One per hand, 1,000 a year: the strut that bends a middle finger's outer segment as its knuckle turns. It connects two 2 mm pins 42.86 mm apart. Measure from the knuckle-side pin, which stands in a slot 2.3 mm wide. Both pins lie across the finger's middle plane, in a channel 9 mm wide. Between the joints the channel has a floor, 5.4 mm behind the line through their axes, where it narrows to 8 mm and has corners of 1.4 mm radius.

The middle joint's axis is 6.8 mm from the far pin and carries a spring 7.8 mm across, which the strut must clear through the whole bend.

When the finger's overload device has tripped, a tongue 2.5 mm thick stays on the middle plane. With the finger then pushed shut, it crosses the strut about 18 mm from the datum, and the finger must still close. The device's other half, the overload link, has a head 7 mm wide and 4 mm high. It sits on a cross pin that comes within 6.8 mm of the line through the joints, on the palm side, and the strut must stay under it. At the moment of tripping the strut carries 1,000 N in a normal grip and 1,450 N fully shut.

A straight strut would hit the tongue, so this one steps aside. The corners of its middle plane lie at 10.2, 15.6, 21.5 and 26.9 mm. The bends round them off, so it leaves centre at 8.3 mm, runs the full 2.4 mm off from 17.5 to 19.6 mm, and is back at 28.8 mm. At 2 mm thick it passes the tongue by 0.15 mm there and the straight part of the channel's wall by 1.1 mm, and its ends still fit the 2.3 mm slot. The tight spot is the channel's floor: near full shut the strut's outer back edge passes the rounded corner there by only about 0.1 mm. Break that edge by 0.3 mm along the step, which doubles the gap.

The step costs strength: 1,450 N acts 2.4 mm off line. I therefore make the strut about 7 mm deep there. Bending gives 3,480 / (7 x 2² / 6) = 750 MPa and the direct load another 100 MPa. Hard 301 strip yields at about 965 MPa, so it holds, with little to spare.

Near the far pin the profile is hollowed and hooks over the spring. The eyes have a radius of 2.2 mm and 2.03 mm holes, a close running fit.

It is laser-cut flat and then cranked, with inside bends of 8 mm, four times the thickness, so the hard strip doesn't crack. The holes are drilled and reamed after bending, which keeps their distance true.

The part in CadQuery (millimetres):

```python
"""Long coupling link."""

import math
from itertools import accumulate
import cadquery as cq

PROXIMAL = {"short": 36, "medium": 40, "long": 44}
REST_BEND = 23  # of the middle joint, with the knuckle straight
ANCHOR = (5.8, -5)  # coupling link's pin in the knuckle block
LINK_PIN = (5.3, 4.2)  # its pin in the distal segment
PIN_D = 2
CLOSE_RUN = 0.03
LINK_T, EYE_R, BEND_RATIO = 2, 2.2, 4  # hard strip is bent round four times its thickness
CRANK_FROM, CRANK_RUN, CRANK_FLAT, CRANK_OFFSET = 10.2, 5.4, 5.9, 2.4
LINK_LIFT = {"short": 0.2, "medium": 0.7, "long": 1.1}  # keeps a link's deep middle off its shell's floor


def polar(r, angle):
    return r * math.cos(math.radians(angle)), r * math.sin(math.radians(angle))


def swung(p, angle, about=(0, 0)):
    """The point p of a frame that stands at about, turned by angle."""
    c, s = polar(1, angle)
    return about[0] + c * p[0] - s * p[1], about[1] + s * p[0] + c * p[1]


def heading(a, b):
    return math.degrees(math.atan2(b[1] - a[1], b[0] - a[0]))


def band_round(circles):
    """The outline of a band drawn anticlockwise round circles (x, y, r); a negative r is a hollow."""
    runs = []
    for a, b in zip(circles, circles[1:] + circles[:1]):
        way = heading(a, b) - 90 + math.degrees(math.asin((a[2] - b[2]) / math.dist(a[:2], b[:2])))
        runs.append((swung((a[2], 0), way, a), swung((b[2], 0), way, b)))
    band = cq.Workplane("XY").moveTo(*runs[0][0])
    for (_, end), (start, _) in zip(runs, runs[1:] + runs[:1]):
        band = band.lineTo(*end).tangentArcPoint(start, relative=False)
    return band.close()


def link_length(size):
    return math.dist(ANCHOR, swung(LINK_PIN, REST_BEND, (PROXIMAL[size], 0)))


def link_profile(size):
    """The coupling link's side view: deep where it is cranked, hollowed under the overload link's head when the finger folds, and hooked over the spring at the middle joint."""
    length, lift = link_length(size), LINK_LIFT[size]
    return band_round([(0, 0, EYE_R), (8.5, lift - 12.2, -10), (17, lift + 6.55, 10), (length - 14, lift + 2.3, 6), (length - 5.6, -3.75 - lift / 4, -4.2), (length, 0, EYE_R),
                       (length - 3.4, 0.9, 4.4), (length - 10.4, lift + 8, -5), (17, lift - 6.2, 10), (4, 12.1, -10)])


CRANK_LINE = list(zip(accumulate((CRANK_FROM, CRANK_RUN, CRANK_FLAT, CRANK_RUN)), (0, CRANK_OFFSET, CRANK_OFFSET, 0)))


def crank_bends():
    """Each bend's corner, the way that leads into it, and how far it turns."""
    line = [(0, 0), *CRANK_LINE, (100, 0)]
    return [(b, heading(a, b), heading(b, c) - heading(a, b)) for a, b, c in zip(line, line[1:], line[2:])]


def cranked_strip():
    """The bent strip, wider and longer than the link."""
    def flank(s):
        """Where each bend starts and ends on one face of the strip."""
        bends = []
        for at, way, turn in crank_bends():
            reach = LINK_T * (BEND_RATIO + 0.5) * math.tan(math.radians(abs(turn) / 2))
            bends.append((swung((-reach, s * LINK_T / 2), way, at), swung((reach, s * LINK_T / 2), way + turn, at)))
        return bends

    strip = cq.Workplane("XZ").moveTo(-10, -LINK_T / 2)
    for start, end in flank(-1):
        strip = strip.lineTo(*start).tangentArcPoint(end, relative=False)
    strip = strip.lineTo(100, -LINK_T / 2).lineTo(100, LINK_T / 2)
    for start, end in reversed(flank(1)):
        strip = strip.lineTo(*end).tangentArcPoint(start, relative=False)
    return strip.lineTo(-10, LINK_T / 2).close().extrude(12, both=True)


def make_coupling_link(size):
    """When the overload link's pins shear it carries 1000 N and 590 MPa at 67 degrees, and 1450 N and 850 MPa fully shut; it yields at 965 MPa."""
    return (
        link_profile(size)
        .pushPoints([(0, 0), (link_length(size), 0)])
        .circle((PIN_D + CLOSE_RUN) / 2)
        .extrude(8, both=True)
        .intersect(cranked_strip())
    )


result = make_coupling_link("long")
```
